Everything in a prosthetic hand's palm hangs on this piece; 10 are needed a year. Measure in mm from the wrist face (x), with y toward the little finger and z toward the palm side. The wrist block fills x 0 to 14 above z = 11, takes two screws from below, and has two sockets 9.2 deep at z 28.8 to 36.2, y −17.6 to −4.8 and 5.8 to 16.2; a 2 mm pin at x = 8.8 crosses the first upright, at y = −13.8, and another the second level, at z = 32.5. Two finger mounts have wall feet at z = 7, over x 54.5 to 94, y −10.1 to −5.4 and x 45 to 84.5, y 33.4 to 38.1; their screw tabs lie at z = 32.8 above (51, −1) and (42, 29). Each also has a pillar that stands on the floor at z = 8, and takes three screws from below: two in the wall, at (58, −7.75) and (91.3, −7.75) or (48.5, 35.75) and (81.8, 35.75), and one in the pillar, at (98.9, −0.3) or (89.4, 28.3). The thumb's servo flange sits at (32.4, −8.6, 46), its axis rising 25° forwards. Covers 1.6 thick surround it all; four screws hold them on posts, and five enter the floor from below. The longest finger's tip, at x = 225, may be knocked backwards with 20 N.

The knock sets the shape: 20 N × 216 mm = 4.3 N·m at the wrist pins. Pins at z = 32.5 and screws at the z = 11 joint face share it as a couple over 21.5 mm, about 200 N. Two tenons fill the sockets, but for 0.2 mm of play, and carry the pins.

The floor is only 4.4 mm thick and would flex alone. So a post rises under each mount's tab to z = 32.8, tied back by 3 mm ribs to the servo's pier and the far tenon. With the tabs screwed down, floor and mounts make one deep beam. Grooves 1 mm deep, with 0.2 mm of play, locate the mounts' walls.

The servo's bracket is 4.5 mm thick and leans with the thumb's axis on a solid pier. The frame's edge is trimmed 1.9 mm under the palm's outside, which leaves 0.3 mm to the covers.

Ten a year suits filament printing in ABS. It is printed solid with the floor down, so that the ribs bend along their layers.

The part in CadQuery (millimetres):

```python
"""Palm frame. A floor with grooves and ribbed posts for the finger mounts, the swing servo's bracket, two tenons for the wrist and posts for the shells."""

import math
import cadquery as cq

RUN = 2.1
PILOT = 1.6
CLEAR = 2.2
HEAD_ROOM = 4.6
LEAD_IN = 0.3
PLAY = 0.2  # between printed faces that slide
BOSS_D = 7
SERVO_L, SERVO_W = 22.8, 12.2
SERVO_DOWN = 15.9
SERVO_AXIS = 6.1  # output from the near end of the case
SERVO_MID = SERVO_AXIS - SERVO_L / 2
EAR_T = 2.5
EAR_PITCH = 28
EAR_HOLES = (SERVO_MID - EAR_PITCH / 2, SERVO_MID + EAR_PITCH / 2)
HORN_T = 1.5
HORN_TOP = 15
WINDOW = (SERVO_L + 0.5, SERVO_W + 0.7)
LEAD_NOTCH, LEAD_EASE = (0.6, 4.2), 0.35  # a window's notch beyond the case, and more room at its other end: 1.2 in all for the folded lead
HORN_FACE = 6.6  # outer face of the horn
EAR_SEAT = HORN_TOP - HORN_FACE


def polar(radius, degrees, centre=(0, 0)):
    return (centre[0] + radius * math.cos(math.radians(degrees)), centre[1] + radius * math.sin(math.radians(degrees)))


FINGER_PITCH = 21.5
PAIRS = {"Thumb side": (117.5, -18.5, -1), "Far side": (108, 46.5, 1)}  # outer knuckle x and y, outward
WALL_X, WALL_FOOT, WALL_TOP = (-63, -23.5), 7, 36.8
TAB, TAB_Z = (-70, -63, 13.5, 21.5), 32.8  # screwed on a ribbed post, it makes mount and frame one deep beam
MOUNT_SCREWS, TAB_SCREW = [(-59.5, 10.75), (-26.2, 10.75), (-18.6, 18.2)], (-66.2, 17.5)
SWING_X, SWING_Z = polar(1, 25), polar(1, 115)
SWING = cq.Plane(origin=(32.4, -8.6, 46), xDir=(SWING_X[0], 0, SWING_X[1]), normal=(SWING_Z[0], 0, SWING_Z[1]))  # x is the swing axis, from the swing servo's ears
FLANGE_X = (HORN_TOP - HORN_T, 20.5)
BRACKET_T, BRACKET_Y, BRACKET_HALF = 4.5, (-12.4, 23), 9
PALM_WALL = 1.6
PALM_MID = 26
PALM_SKIN = [(x, y0, y1, z0, z1, (3, 3.5), PALM_MID) for x, y0, y1, z0, z1 in (
    (-2, -24, 38, 4, 50), (12, -28, 44, 2.6, 52), (26, -33, 50, 0.8, 52.5), (40, -36, 55, 0, 50), (54, -35.5, 58, 0, 43.5),
    (68, -34, 59, 0, 41.2), (82, -32.5, 59, 0, 41.8), (96, -31, 59, 0, 42.6), (110, -29.5, 59, 0, 42.6), (124, -28.5, 58.5, 0, 42.4))]
BACK_SCREWS = [(19, -4), (44, -4), (34, 32), (97.5, -6), (88, 34)]
THENAR_PLAN = [[(14.4, -17.6), (17, -18.6), (22, -21), (30, -24), (40, -25), (50, -23.4), (62, -16), (74, -10), (88, -8), (101, -9)], [(103, -11), (101, -20.5), (96, -26), (93, -28.4)],
               [(84, -29.3), (76, -30.2), (68, -31.4), (60, -33.1), (52, -35.8)], [(50, -42)], [(14.4, -42)]]  # the third run blunts the rim
THENAR_POSTS, HEEL_POSTS = [(31, -27.5, 38.7), (47, -28, 36)], [(21, 24, 43), (37, 43, 37)]  # x, y, top
POST_D, POST_BORE, POST_FLOOR, POST_FOOT = 8, 5, 2, 7
FLOOR_Z, FLOOR_STEP = (3.6, 8), (30, 3)  # the floor steps up toward the wrist
FLOOR_PLAN = [(2, -14), (15, -16), (30, -20), (50, -25), (72, -22), (93, -11), (102.5, -9), (102.5, 4.5), (52, 4.5), (46, 14), (46, 23.5),
              (93, 23.5), (93, 37), (83.5, 39), (62, 44), (37, 45), (15, 28), (2, 16)]
RIB, GUSSET_Y = 3, (-13, -9)  # the gusset ties the wrist's tenon to the swing servo's pier
THENAR_ROOM = 38  # above this the frame keeps out of the thenar shell's way
WRIST_L = 14
WRIST_CORNER = 4
TENON = (9, [(-17.4, -5), (6, 16)], (29, 36))  # two of them: length, y, z
WRIST_PIN, WRIST_SCREWS = (8.8, -13.8), [(8, -8), (8, 10)]
SIDE_PIN = (WRIST_PIN[0], sum(TENON[2]) / 2)  # through the far tenon
MOUNT_SCREW_Z, WRIST_SCREW_Z, BACK_SCREW_Z = 5.2, 8.4, 2  # where the heads bear


def outline(a, b, span):
    """A plan stretched round two circles (x, y, radius), from z to z."""
    heading = math.degrees(math.atan2(b[1] - a[1], b[0] - a[0]))
    lean = math.degrees(math.acos((a[2] - b[2]) / math.dist(a[:2], b[:2])))
    start = polar(a[2], heading - lean, a)
    return (
        cq.Workplane("XY", origin=(0, 0, span[0]))
        .moveTo(*start)
        .lineTo(*polar(b[2], heading - lean, b))
        .threePointArc(polar(b[2], heading, b), polar(b[2], heading + lean, b))
        .lineTo(*polar(a[2], heading + lean, a))
        .threePointArc(polar(a[2], heading + 180, a), start)
        .close()
        .extrude(span[1] - span[0])
    )


def block(x, y, z, plane="XY"):
    """A box from x to x, y to y and z to z."""
    return (
        cq.Workplane(plane)
        .workplane(offset=z[0])
        .moveTo(sum(x) / 2, sum(y) / 2)
        .rect(x[1] - x[0], y[1] - y[0])
        .extrude(z[1] - z[0])
    )


def rods(spots, d, z, plane="XY"):
    """Round bars at these places, from z to z."""
    return cq.Workplane(plane).workplane(offset=z[0]).pushPoints(spots).circle(d / 2).extrude(z[1] - z[0])


def across(points, span):
    """A side view (x, z), from y to y."""
    return cq.Workplane("XZ", origin=(0, span[1], 0)).polyline(points).close().extrude(span[1] - span[0])


def section(x, y0, y1, z0, z1, n, mid, count=24):
    """A rounded outline across x. n: 2 is an ellipse, 4 nearly square, (above, below); mid: its widest line."""
    points = []
    for k in range(count):
        c, s = polar(1, 90 + 360 * k / count)
        power = n[s < 0]
        r = (abs(c) ** power + abs(s) ** power) ** (-1 / power)
        points.append(cq.Vector(x, (y0 + y1) / 2 + r * c * (y1 - y0) / 2, mid + r * s * (z1 - mid if s > 0 else mid - z0)))
    return cq.Wire.assembleEdges([cq.Edge.makeSpline(points, periodic=True, parameters=list(range(count + 1)))])


def skin(rows, wall):
    """The room inside the smooth body through rows (x, y0, y1, z0, z1, n, mid), within a wall."""
    inset = []
    for k, row in enumerate(rows):
        a, b = rows[max(k - 1, 0)], rows[min(k + 1, len(rows) - 1)]
        sides = [row[i] + wall * math.hypot(1, (b[i] - a[i]) / (b[0] - a[0])) * (1 if i % 2 else -1) for i in range(1, 5)]
        past = ((k == len(rows) - 1) - (k == 0)) * 0.5
        inset.append((row[0] + past, *sides, *row[5:]))
    return cq.Solid.makeLoft([section(*row) for row in inset])


def on_mount(pair, x, inward):
    """A place in the palm's plan, from a pair's outer knuckle."""
    return (PAIRS[pair][0] + x, PAIRS[pair][1] - PAIRS[pair][2] * inward)


def mount_patch(pair, x0, x1, y0, y1, grow=0):
    """The spans in x and y of a patch on a mount."""
    (x0, y0), (x1, y1) = on_mount(pair, x0 - grow, y0 - grow), on_mount(pair, x1 + grow, y1 + grow)
    return (x0, x1), sorted((y0, y1))


SWING_SERVO = cq.Plane(origin=SWING.origin, xDir=(0, -1, 0), normal=SWING.xDir)


def swing_side(x, z):
    """A place beside the swing axis, in the palm's side view."""
    place = SWING.toWorldCoords((x, 0, z))
    return (place.x, place.z)


low, high = FLOOR_Z
step, rise = FLOOR_STEP
corner = [swing_side(x, z) for x, z in ((0, -BRACKET_HALF), (0, BRACKET_HALF), (-BRACKET_T, BRACKET_HALF), (-BRACKET_T, -BRACKET_HALF))]

# floor, with the mounts' grooves and the heel posts
part = cq.Workplane("XY", origin=(0, 0, low)).polyline(FLOOR_PLAN).close().extrude(high + rise - low)
part = part.cut(across([(step, high + rise), (step + rise, high), (4 * step, high), (4 * step, high + rise)], (-60, 60)))
part = part.cut(across([(0, low), (step, low), (step - rise, low + rise), (0, low + rise)], (-60, 60)))
for pair in PAIRS:
    part = part.cut(block(*mount_patch(pair, *WALL_X, EAR_SEAT, FINGER_PITCH - EAR_SEAT, PLAY), (WALL_FOOT, high + 1)))
for x, y, z in HEEL_POSTS:
    part = part.union(rods([(x, y)], POST_D, (POST_FOOT, z)))
part = part.intersect(cq.Workplane(obj=skin(PALM_SKIN, PALM_WALL + LEAD_IN)))

# the swing servo's pier
pier = tuple(SWING.origin.y + y for y in BRACKET_Y)
part = part.union(across([(corner[3][0], high - 1), (corner[0][0] + rise, high - 1), *corner], pier))
part = part.cut(
    cq.Workplane(cq.Plane(origin=SWING.origin, xDir=(0, 1, 0), normal=SWING.xDir))
    .polyline([(BRACKET_Y[0], -1), (BRACKET_Y[0] + WRIST_CORNER, BRACKET_HALF), (BRACKET_Y[0], BRACKET_HALF)])
    .close()
    .extrude(-BRACKET_T)
)
inner, front, rim, *outer = THENAR_PLAN
part = part.cut(
    cq.Workplane("XY", origin=(0, LEAD_IN, THENAR_ROOM))
    .spline(inner)
    .lineTo(*front[0])
    .spline(front[1:], includeCurrent=True)
    .lineTo(*rim[0])
    .spline(rim[1:], includeCurrent=True)
    .lineTo(*outer[0][0])
    .lineTo(*outer[1][0])
    .close()
    .extrude(2 * PALM_MID - THENAR_ROOM)
)
part = part.union(block((WRIST_L, corner[0][0]), GUSSET_Y, (high, TENON[2][0] + rise)))

# the servo's window, with a lead-in; the lead passes through a notch
half, ends = WINDOW[1] / 2, (SERVO_MID - WINDOW[0] / 2 - LEAD_EASE, SERVO_MID + WINDOW[0] / 2)
part = part.cut(block(ends, (-half, half), (-SERVO_DOWN - PLAY, 0), SWING_SERVO))
part = part.cut(block((0, SERVO_AXIS + LEAD_NOTCH[0]), (-LEAD_NOTCH[1] / 2, LEAD_NOTCH[1] / 2), (-BRACKET_T - 1, 0), SWING_SERVO))
part = part.cut(
    cq.Workplane(cq.Plane(origin=SWING_SERVO.toWorldCoords((ends[0], 0, 0)), xDir=SWING_SERVO.yDir, normal=SWING_SERVO.xDir))
    .polyline([(-half - LEAD_IN, 0), (-half, -LEAD_IN), (half, -LEAD_IN), (half + LEAD_IN, 0)])
    .close()
    .extrude(ends[1] - ends[0])
)

# ribbed posts under the mounts' tabs
length, tenons, tenon_z = TENON
near, far = (on_mount(pair, *TAB_SCREW) for pair in PAIRS)
for a, b in ((near, (corner[0][0], near[1])), (far, (corner[0][0], pier[1] - RIB)), (far, (WRIST_L + RIB / 2, sum(tenons[1]) / 2))):
    part = part.union(outline((*a, RIB / 2), (*b, RIB / 2), (high - 1, TAB_Z)))
for pair in PAIRS:
    part = part.union(block(*mount_patch(pair, TAB[0], TAB[1] - PLAY, *TAB[2:]), (high - 1, TAB_Z)))
    part = part.cut(block(*mount_patch(pair, *TAB, PLAY), (TAB_Z, 2 * PALM_MID)))

# tenons and their pins
for span in tenons:
    part = part.union(block((WRIST_L, WRIST_L + rise), span, (high, tenon_z[1] - rise)))
    part = part.union(block((WRIST_L - length, WRIST_L + rise), span, tenon_z))
y0, y1 = tenons[1]
part = part.cut(cq.Workplane("XZ", origin=(0, y1 + 1, 0)).moveTo(*SIDE_PIN).circle(RUN / 2).extrude(y1 - y0 + 2))
for y, inward in ((y0, 1), (y1, -1)):  # a lead-in at both mouths
    mouth = cq.Solid.makeCone(RUN / 2 + LEAD_IN, RUN / 2 - LEAD_IN, 2 * LEAD_IN, cq.Vector(SIDE_PIN[0], y, SIDE_PIN[1]), cq.Vector(0, inward, 0))
    part = part.cut(cq.Workplane(obj=mouth))
part = part.cut(rods([WRIST_PIN], RUN, (tenon_z[0] - 1, tenon_z[1] + 1)))

for x, y, z in THENAR_POSTS:  # ledges on the pier
    part = part.union(outline((x, y, BOSS_D / 2 - 0.5), (corner[0][0] - 2, pier[0] + 2, BOSS_D / 2), (z - 2 * POST_FLOOR, z)))
part = part.cut(block((0, FLANGE_X[1]), (BRACKET_Y[0] - LEAD_IN, BRACKET_Y[1]), (-BRACKET_HALF, 0), SWING))

# screws
for x, y, z in THENAR_POSTS + HEEL_POSTS:
    seat = z - POST_FLOOR
    part = part.cut(rods([(x, y)], CLEAR, (seat - 0.5, z + 0.5)))
    part = part.cut(rods([(x, y)], POST_BORE, (seat - 2 * PALM_MID, seat)))
part = part.cut(rods([(x, 0) for x in EAR_HOLES], PILOT, (EAR_T - 7.6, EAR_T), SWING_SERVO))
part = part.cut(rods([near, far], PILOT, (WALL_TOP - 12.6, WALL_TOP)))
mount_spots = [on_mount(pair, *spot) for pair in PAIRS for spot in MOUNT_SCREWS]
for spots, z in ((mount_spots, MOUNT_SCREW_Z), (WRIST_SCREWS, WRIST_SCREW_Z)):
    part = part.cut(rods(spots, CLEAR, (z - 0.5, z + rise + 0.5)))
    part = part.cut(rods(spots, HEAD_ROOM, (z - rise, z)))
for x, y in BACK_SCREWS:
    z = BACK_SCREW_Z + rise * (x < step)
    part = part.cut(rods([(x, y)], PILOT, (z, z + 6 + rise)))

result = part
```
